The two landing hoops of a 58 kg drone are tied together by cross tubes. Each crossing needs a joint, split so that it can be put on after the hoops are bent and painted. This is one half of that joint.

- Datum: the hoop tube's axis, where the cross tube's axis meets it at a right angle.
- Hoop tube: 25 mm outside, straight for at least 25 mm either side of the datum, and unbroken.
- Cross tube: 22 mm outside, ending 13 mm from the datum.
- Neither tube may be drilled.
- A landing at 3 g spreads the hoops and pulls each cross tube with about 75 N.
- Mud, fertiliser and wet grass.
- Both halves of a joint should come from one tool.
- 160,000 halves a year, four joints to a drone.

Since the tubes may not be drilled, the joint grips them by friction. Each half is a shell with 3 mm walls, moulded in glass-filled nylon, which does not corrode in fertiliser. It has a 25 mm channel 48 mm long for the hoop and a 22 mm channel for the cross tube. The stem reaches 44 mm from the datum, so 31 mm of the cross tube is held.

Each half stops 0.2 mm short of the tubes' centre plane. The 0.4 mm gap between two halves lets the screws squeeze the tubes before the flanges touch.

Two 4.5 mm holes for M4 screws lie in the corners between hoop and stem, 18.5 mm to each side and 22 mm out. There they load both channels. The flange round them is 4.3 mm thick. The half is symmetrical about the stem, so the same piece turned over makes the other half.

The end faces of the two channels stand up to 15.3 mm high along the mould's pull, and without draft they would scuff as the half leaves the tool. So all three lean inward by 1 degree from the split face, which takes 0.27 mm off each end of the hoop's shell at its crown. The flange's edges lean with them.

The part in CadQuery (millimetres):

```python
"""Tee half."""

import cadquery as cq

LEG_D = 25
CROSS_D = 22
TEE_HALF, TEE_STEM, TEE_WALL, TEE_FLANGE, TEE_GAP, TEE_SCREW = 24, 44, 3, 4.5, 0.4, (18.5, 22)
SIDES = (1, -1)


def both(half):
    """A whole outline from its right half."""
    return half + [(-x, y) for x, y in half[::-1] if x]


def bar(plane, d, length, both=False):
    """A round bar from the origin, along the plane's normal."""
    return cq.Workplane(plane).circle(d / 2).extrude(length, both=both)


split = cq.Workplane("XY", origin=(0, 0, TEE_GAP / 2))

# trims the shells to the split face and to ends with draft
trim = (
    split.polyline(both([(TEE_HALF, -TEE_HALF), (TEE_HALF, TEE_STEM)]))
    .close()
    .extrude(LEG_D - TEE_GAP / 2, taper=1)
)

corners = both([(TEE_HALF, 0), (TEE_HALF, 27), (CROSS_D / 2, TEE_STEM - 3)])
flange_outline = (
    cq.Sketch()
    .polygon(corners + corners[:1])
    .vertices("not (<Y or >Y)")
    .fillet(5)
    .reset()
)
flange = split.placeSketch(flange_outline).extrude(TEE_FLANGE - TEE_GAP / 2, taper=1)

screws = (
    cq.Workplane("XY")
    .pushPoints([(s * TEE_SCREW[0], TEE_SCREW[1]) for s in SIDES])
    .circle(4.5 / 2)
    .extrude(TEE_FLANGE)
)

result = (
    bar("YZ", LEG_D + 2 * TEE_WALL, TEE_HALF + 1, both=True)
    .union(bar("XZ", CROSS_D + 2 * TEE_WALL, -TEE_STEM - 1))
    .intersect(trim)
    .union(flange)
    .cut(bar("YZ", LEG_D, TEE_HALF + 1, both=True))
    .cut(bar("XZ", CROSS_D, -TEE_STEM - 1))
    .cut(screws)
)
```
